A submerged pool cleaner is a little too heavy and needs four identical buoyancy pieces, each lifting about 0.2 N. That makes 160,000 a year.

Two stand on posts in the lower tray, 9.4 mm across at the root and 8.6 mm at 37.5 mm height. Two stand on posts on the upper deck, 9.4 mm at the root and 8.8 mm at their 28 mm top. The same piece must hold on both by itself, upright or upside down during assembly. Room round each post is 33 mm across and 34 mm high, and over the upper pair a curved shell passes close to the top edge. The water is chlorinated and about a metre deep.

To lift 0.2 N I need about 20 cm³ of something that never fills with water, so it is moulded in closed-cell foam. A hollow shell would need a seal and would fail at the first leak.

A plain cylinder 31 mm across and 32 mm high, less its bore, gives nearly 21 cm³ inside the room allowed. The sides taper 1.5° to leave the mould, and the top edge is rounded 3 mm to keep off the shell. The bore tapers from 9.3 mm at the foot to 8.2 mm at the top, tighter than either post all the way up. The foam therefore grips by about 0.1 mm at the root and 0.5 mm near the top, and needs no glue or clip.

The model, in build123d:

```python
"""Float."""

from math import radians, tan
from build123d import *

DRAFT = 1.0
SLIGHT = 0.6  # default draft in degrees; the float's sides and bore are each given their own
BOSS_D = 8.6
FLOAT_D, FLOAT_HIGH = 31, 32
ORIGIN = [(0, 0)]


def lean(high, draft=SLIGHT):
    return high * tan(radians(draft))


def posts(places, d, z0, z1, draft=SLIGHT, mode=Mode.ADD, plane=Plane.XY):
    """Round bosses, d across at z0, that narrow toward z1."""
    high = abs(z1 - z0)
    seats = [Plane((x, y, z0), x_dir=(1, 0, 0), z_dir=(0, 0, z1 - z0)) for x, y in places]
    solids = [Solid.make_cone(d / 2, d / 2 - lean(high, draft), high, s) if draft else Solid.make_cylinder(d / 2, high, s) for s in seats]
    add([plane.location * s for s in solids], mode=mode)


def holes(places, d, z0, z1, draft=0, plane=Plane.XY):
    posts(places, d, z0, z1, draft, Mode.SUBTRACT, plane)


with BuildPart() as p:
    posts(ORIGIN, FLOAT_D, 0, FLOAT_HIGH, 1.5)
    fillet(p.edges().group_by(Axis.Z)[-1], 3)
    holes(ORIGIN, BOSS_D + 0.7, 0, FLOAT_HIGH, DRAFT)

result = p.part
```
